The lock of a sailing winch handle must close by itself when the thumb lets go. Design the spring that turns its lever back. Heights are from the floor of the well it sits in, distances from the lever's axis.
- The well is 15 mm across and 10 mm deep. The lever's hub, 9.5 mm in diameter, fills its middle.
- On one side the well opens into a bay that reaches 13 mm out. A flat wall of the bay, 7.2 mm from the axis, can take one end of the spring. Above +7.5 the bay belongs to a moving stop.
- The lever has a radial slot, 2 mm wide narrowing to 1.6, from 5 to 8.7 mm out, open downwards at +10.5 and 12 mm high. At rest it is parallel to that wall.
- Opening turns the slot 22.5 degrees toward the wall.
- Torque: at least 50 N mm at rest, at most 150 open.
- Salt water; 20,000 a year.

A torsion coil round the hub fits the ring-shaped space. I choose 1.1 mm spring-temper 316 wire, on a mean radius of 5.7 mm once fitted: 10.3 mm inside, clear of the hub, and 12.5 mm outside, clear of the well. About 5.7 coils at 1.5 mm pitch stay below the well's rim and leave 0.4 mm between coils for rinsing.

The rate is about 1.1 N mm per degree. Wound up 65 degrees in fitting, it gives about 70 N mm at rest and 95 open. At 95 the wire bends at some 730 MPa, about half its strength.

The program draws the free shape, to which the spring is coiled: the same wire and legs with 65 degrees less turn, which is 5.5 coils on a mean radius of 5.9 mm. Coiled to its fitted shape it would give nothing at rest, where 50 N mm is needed, and only 25 N mm open.

The lower leg runs out into the bay and turns up in a 2.5 mm toe, which lies along the wall instead of digging in with a cut end. The toe stops at +4.8, under the moving stop. The upper leg turns upright and stands 8 mm deep in the lever's slot, so it cannot jump out.

CAD program (FreeCAD, mm):

```python
"""Return spring in its free shape, as coiled: fitting winds it up 65 degrees.

z = 0 is the middle of the wire in the lower leg, 0.55 above the well's floor.
"""

from math import asin, atan2, cos, degrees, hypot, radians, sin, tan
import FreeCAD as App
import Part
from FreeCAD import Vector

DRAFT = 1
SWING = 22.5  # degrees that opening turns the lever's slot
WIRE, COIL_R, COILS, COIL_PITCH = 1.1, 5.7, 5.75, 1.5  # return spring, as fitted at rest
PRELOAD = 65  # degrees wound up in fitting
LEG, TOE, BEND_R = 8, 2.5, 1.7  # its legs
SLOT_W = 2
LUG_X = 10
LUG_W = 7
LUG_T = 2.6
OPEN_WALL = LUG_X * sin(radians(SWING)) + (LUG_W - LUG_T) / 2 * cos(radians(SWING)) + LUG_T / 2


def slope(angle):
    return tan(radians(angle))


def splay(run, wall):
    """Degrees by which the spring's lower leg opens until its toe lies on a wall that far from the axis."""
    return degrees(asin((wall - WIRE / 2) / hypot(run, COIL_R)) - atan2(COIL_R, run))


SPLAY = splay(LEG + BEND_R, OPEN_WALL)
IN_SLOT = SLOT_W / 2 - LEG * slope(DRAFT) - WIRE / 2
WOUND = 360 * COILS - SPLAY - degrees(atan2(BEND_R, COIL_R) + asin(IN_SLOT / hypot(BEND_R, COIL_R)))
FREE = WOUND - PRELOAD  # the coil's turn before fitting
WIDER = WOUND / FREE  # the same wire, as tall, in fewer and wider coils


def line(start, end):
    return Part.LineSegment(start, end).toShape()


def quarter_bend(start, centre, end):
    middle = centre + (start + end - centre * 2).normalize() * BEND_R
    return Part.Arc(start, middle, end).toShape()


def spring_path():
    up = Vector(0, 0, 1)
    coil = Part.makeHelix(COIL_PITCH * WIDER, COIL_PITCH * WOUND / 360, COIL_R * WIDER).Edges[0]

    # lower leg, from the tip of its toe to the coil
    start = coil.firstVertex().Point
    heel = start + Vector(0, -LEG, 0)
    toe = heel + Vector(0, -BEND_R, BEND_R)
    lower = [
        line(toe + up * TOE, toe),
        quarter_bend(toe, heel + up * BEND_R, heel),
        line(heel, start),
    ]

    # upper leg, from the coil to its tip
    end = coil.lastVertex().Point
    heading = radians(FREE + 90)
    way = Vector(cos(heading), sin(heading), 0)
    bend = end + (way + up) * BEND_R
    upper = [
        quarter_bend(end, end + up * BEND_R, bend),
        line(bend, bend + up * LEG),
    ]

    path = Part.Wire(lower + [coil] + upper)
    path.rotate(Vector(0, 0, 0), Vector(0, 0, 1), 90 + SPLAY)
    return path


path = spring_path()
tip = path.OrderedVertexes[0].Point
profile = Part.Wire(Part.Circle(tip, Vector(0, 0, -1), WIRE / 2).toShape())
spring = path.makePipeShell([profile], True, True, 0)  # solid, Frenet, transformed corners

result = spring
Part.show(result)
```
